A paramotor engine breathes 24 litres of air a second in pulses through a two-part airbox, and this is the propeller-side part; the rear part, which holds the filter, will copy the rim that you draw in the plane z = 0. With the origin on the crank axis, x to the right, y up and z towards the propeller, a rubber carburettor sleeve with a groove 4.5 mm wide snaps into a round 44 mm opening centred on that plane at (93, 126), its axis rising at 55° from x, and half of the opening is yours. Keep within x −60 to 210, y 90 to 275 and z 75, and leave spanner room round a 30 mm shaft end at (6, 100) that starts at z = 43 and a clamp lug above it that reaches y = 131 from z = 52; it shakes constantly, meets petrol mist and rain, and 1,500 are made a year.

Petrol mist, vibration and a rounded shape point to moulded polypropylene with an even 2.2 mm wall. It also welds to a rear part of the same plastic on a hot plate, which gives a tight seam without screws or a gasket. The plate melts away about 1 mm of each rim, which would leave the 44 mm opening only 42 mm across the joint, so the rim is carried straight down by 1 mm, to z = −1. The rear part's designer is asked for the same 1 mm on that rim.

The rim is a smooth closed curve about 257 mm wide and 168 mm high. From there the sides lean inwards all the way to a crown at z = 63, so the part leaves the mould in one pull. The sleeve's opening lies across the rim plane; each part moulds half of it, and neither needs a slide. The plain wall wouldn't fit the sleeve: at 2.2 mm thick it would leave 2.3 mm of play in the 4.5 mm groove, and at the left its curve would stand about 2 mm in the way of the sleeve's outer lip. So the opening's edge is a flat land 4.5 mm thick and 25 mm in radius, across the sleeve's axis. Above the land the wall is cut flat on the outside and filled on the inside, so that both halves of the mould draw. Half a degree of draft leans the land by 0.2 mm over its height, which the rubber takes up. The thicker plastic cools more slowly than the wall, which matters little at 1,500 a year. The rear part's half of the opening needs the same land.

A conical hollow round (8, 106) makes the spanner room. Its floor is at z = 38, 5 mm behind the shaft's end, and its radius grows from 62 mm there towards the front, which also releases it from the mould. The gate is on the outside of the lower wall, clear of the welding face. A ridge 1.2 mm wide crosses the crown. If it were only the crown raised by 0.6 mm, its two ends would stop 0.6 mm above the ledge at z = 46 and overhang it by about half a millimetre, which would catch in the mould, so they run down to the ledge.

CAD program (CadQuery, mm):

```python
"""Airbox front."""

import math
import cadquery as cq

INTAKE_HEADING = 55
INTAKE_OFFSET = 4
REED_FACE = 88
AIRBOX = [(-53, 142), (-52, 165), (-47, 196), (-41, 216), (-30, 234), (0, 252), (32, 260), (65, 263), (100, 259), (135, 246), (165, 227), (190, 201), (204, 172), (203, 143),
          (193, 121), (178, 104), (167, 95), (152, 97), (132, 101), (112, 112), (92, 126), (72, 137), (45, 138), (10, 131), (-22, 129), (-44, 130)]
AIRBOX_FOCUS, AIRBOX_WALL = (47, 170), 2.2
AIRBOX_SIDE = [(0, 0, 1, 3), (18, 1, 0.99, 9), (34, 2, 0.94, 27), (46, 3, 0.865, 45)]  # height, inset, scale, lean of the wall 100 from the focus
AIRBOX_CROWN = [(46, 3, 0.845, 40), (54, 3, 0.77, 55), (60, 3, 0.63, 72), (63, 3, 0.42, 86)]
SCALLOP, AIRBOX_SEAM = ((8, 106), 62, 80, 38), ((75, 176), -15)  # centre, radius at the floor and at the face, floor; point, angle
NECK_Z, NECK_D = (68, 72.5), 44
LAND_R, LAND_DRAFT = 25, 0.5  # the flat edge that the sleeve's groove grips
MELT = 1  # what the hot plate takes off the rim


def polar(radius, angle):
    return radius * math.cos(math.radians(angle)), radius * math.sin(math.radians(angle))


# The section through the intake's axis: y points along its heading.
INTAKE = cq.Plane(
    origin=cq.Vector(*polar(REED_FACE, INTAKE_HEADING)) + cq.Vector(*polar(-INTAKE_OFFSET, INTAKE_HEADING + 90)),
    xDir=(*polar(1, INTAKE_HEADING + 90), 0),
    normal=(0, 0, -1),
)


def airbox_loft(rows, wall=0):
    """A smooth body through the outline, drawn in row by row; with wall, the room inside it."""
    points, focus = [cq.Vector(*p) for p in AIRBOX], cq.Vector(*AIRBOX_FOCUS)
    tangents = [(points[(k + 1) % len(points)] - points[k - 1]).normalized() for k in range(len(points))]
    normals = [cq.Vector(t.y, -t.x) for t in tangents]
    wires = []
    for z, inset, size, lean in rows:
        slopes = [math.tan(math.radians(lean)) * (focus - p).dot(n) / 100 for p, n in zip(points, normals)]
        row = [focus + (p + n * inset - focus) * size + n * (wall * (math.hypot(1, s) - s)) for p, n, s in zip(points, normals, slopes)]
        wires.append(
            cq.Workplane("XY", origin=(0, 0, z - wall))
            .spline(row, periodic=True, parameters=list(range(len(points) + 1)), makeWire=True)
            .val()
        )
    return cq.Workplane(obj=cq.Solid.makeLoft(wires))


def carried_down(body, depth):
    """The body with its lowest face carried straight down."""
    for face in body.faces("<Z").vals():
        foot = cq.Solid.extrudeLinear(face.outerWire(), face.innerWires(), cq.Vector(0, 0, -depth))
        body = body.union(cq.Workplane(obj=foot))
    return body


def before_neck(half, face):
    """A block that ends at a face across the intake's axis; it widens toward the crown by the draft."""
    grow = math.tan(math.radians(LAND_DRAFT))
    wires = [
        cq.Workplane("XY", origin=(0, face - 20, z)).rect(2 * (half + z * grow), 2 * (20 + z * grow)).val()
        for z in (-10, 80)
    ]
    block = cq.Workplane(obj=cq.Solid.makeLoft(wires, True))
    return block.rotate((0, 0, 0), (0, 0, 1), INTAKE_HEADING - 90).translate(INTAKE.origin)


def airbox_body(wall=0):
    """The solid form of the front half; with wall, the room inside it."""
    centre, floor_r, face_r, floor = SCALLOP
    crown = airbox_loft(AIRBOX_CROWN, wall)
    body = airbox_loft(AIRBOX_SIDE, wall).union(crown)
    if not wall:
        point, angle = AIRBOX_SEAM
        strip = (
            cq.Workplane("XY")
            .rect(400, 1.2)
            .extrude(70)
            .rotate((0, 0, 0), (0, 0, 1), angle)
            .translate((*point, 0))
        )
        ridge = carried_down(airbox_loft(AIRBOX_CROWN, -0.6), 1)  # a skin 0.6 outside the crown, its ends sunk into the ledge
        body = body.union(ridge.intersect(strip))
    scallop = (
        cq.Workplane("XZ", origin=(*centre, 0))
        .polyline([(0, floor - wall), (floor_r + wall / 2, floor - wall), (face_r + wall * 1.3, 66), (0, 66)])
        .close()
        .revolve(360, (0, 0), (0, 1))
    )
    return body.cut(scallop)


# The neck's collar is the half above the joint face; its front and back are trimmed to the land below.
collar = (
    cq.Workplane(INTAKE)
    .polyline([(0, NECK_Z[0] - 2), (LAND_R, NECK_Z[0] - 2), (LAND_R, NECK_Z[1] + 8), (0, NECK_Z[1] + 8)])
    .close()
    .revolve(180, (0, 0), (0, 1))
)
bore = (
    cq.Workplane(INTAKE)
    .polyline([(0, NECK_Z[0] - 6), (NECK_D / 2, NECK_Z[0] - 6), (NECK_D / 2, NECK_Z[1] + 12), (0, NECK_Z[1] + 12)])
    .close()
    .revolve(360, (0, 0), (0, 1))
)

# Above the land the wall is cut flat outside, with room for the sleeve's lip, and filled inside, one wall wider.
outside = airbox_body().union(collar).cut(before_neck(LAND_R + 1, NECK_Z[0]))
room = airbox_body(AIRBOX_WALL).cut(before_neck(LAND_R + 1 + AIRBOX_WALL, NECK_Z[1]))

result = carried_down(outside.cut(room).cut(bore), MELT)
```
